- Lid of a cargo drone's front electronics bay, under a canopy. Datum: aircraft centre, x across, nose toward -y.
- M4 threads in the frame: (±184.5, -175), (±184.5, -290), (±70, -412.5), (±100, -163.5).
- It must also shut a pocket in each front corner block: 27 x 46 mm, middle at (±178, -390), short side along the arm, which points 33.5° forward of straight out.
- A battery socket, flange 96 x 30 mm at (0, -163.5), is fixed to the frame and floats 1.5 mm each way. The deck must lift off without disconnecting it.
- On top: flight controller 80 x 50 mm at (0, -340) on a foam pad; positioning unit with M4 feet at (±18, -394); canopy posts, M4, at (±102, -315) and (±102, -385). Leads come up from the bay to the controller's -x end.
- Rain can get this far. A foam gasket, 1.2 mm thick and squeezed to 0.8 mm, is stuck on the frame. At the battery socket it runs on under the flange, as far as y = -184, where the bay's opening starts. 200 a year.

The deck has to come off upward past a socket that stays behind. That calls for a window rather than a hole for a cable: 100 x 34 mm, which leaves 2 mm round the flange for its 1.5 mm of float. Rain that gets into this gap lands on the gasket, and the deck covers another 3.5 mm of that between window and bay.

The rest is a flat plate. 5052 sheet of 1.5 mm is enough for a controller and a canopy, as the frame supports its edges. It is laser-cut in one pass and anodised.

The sides are flush with the frame at x = ±197, then widen to ±213 over the corner blocks. There the edge is cut square to the arm, about 9 mm beyond the pocket, which leaves a rim to seal on.

All screw holes are 4.5 mm. Posts and positioning unit are screwed from below, so they stay on the deck when it is lifted. One 20 mm hole at (-85, -335) takes a grommet for the leads, close to the controller's end.

CAD program (CadQuery, mm):

```python
"""Front deck."""

import cadquery as cq

CLEAR = {3: 3.4, 4: 4.5, 5: 5.5, 6: 6.6}
SIDE_X = 184.5
CROSS_Y = 412.5
BAY_Y = 134.5  # face of a bulkhead
PLATE_T, PLATE_START, PLATE_R = 1.5, 137, 5
DECK_CORNERS = [(197, 360), (213, 378), (179, 429)]
PLATE_SCREWS_Y, PLATE_SCREWS_X = (175, 290), (-70, 70)  # along the side beams and the crossbeams
DECK_EDGE_SCREWS = [(x, 29) for x in (-100, 100)]  # in its top flange
DECK_GROMMET, DECK_CABLE_AT = (20, 15, 25), (-85, 335)  # hole, bore and flange
SOCKET_AT = 29  # from the bulkhead's face
SOCKET_FLANGE = (96, 30, 12)
SOCKET_FLOAT = 1.5
FRONT_POSTS = [(x, y) for x in (-102, 102) for y in (315, 385)]
GNSS_Y = 394
UNIT_SCREWS = (-18, 18)


def both_sides(corners):
    """The right half of an outline, completed about the y axis."""
    return [*corners, *[(-x, y) for x, y in reversed(corners)]]


def socket_window(size):
    """Round the socket's body or flange."""
    return (
        cq.Workplane("XY")
        .box(size[0] + 2 * SOCKET_FLOAT + 1, size[1] + 2 * SOCKET_FLOAT + 1, PLATE_T, centered=(True, True, False))
        .edges("|Z")
        .fillet(3.5)
    )


PLATE_SCREWS = [(side * SIDE_X, -y) for side in (-1, 1) for y in PLATE_SCREWS_Y] + [(x, -CROSS_Y) for x in PLATE_SCREWS_X]
DECK_EDGE = [(x, -BAY_Y - along) for x, along in DECK_EDGE_SCREWS]

corners = [(DECK_CORNERS[0][0], -PLATE_START), *[(x, -y) for x, y in DECK_CORNERS]]
posts = [(x, -y) for x, y in FRONT_POSTS]
units = [(x, -GNSS_Y) for x in UNIT_SCREWS]

plate = (
    cq.Workplane("XY")
    .polyline(both_sides(corners))
    .close()
    .extrude(PLATE_T)
    .edges("|Z")
    .fillet(PLATE_R)
    .faces(">Z")
    .workplane(origin=(0, 0, 0))
    .pushPoints(PLATE_SCREWS + DECK_EDGE + posts + units)
    .hole(CLEAR[4])
    .faces(">Z")
    .workplane(origin=(0, 0, 0))
    .pushPoints([(DECK_CABLE_AT[0], -DECK_CABLE_AT[1])])
    .hole(DECK_GROMMET[0])
)

# a deck lifts off over its battery socket
result = plate.cut(socket_window(SOCKET_FLANGE).translate((0, -BAY_Y - SOCKET_AT, 0)))
```
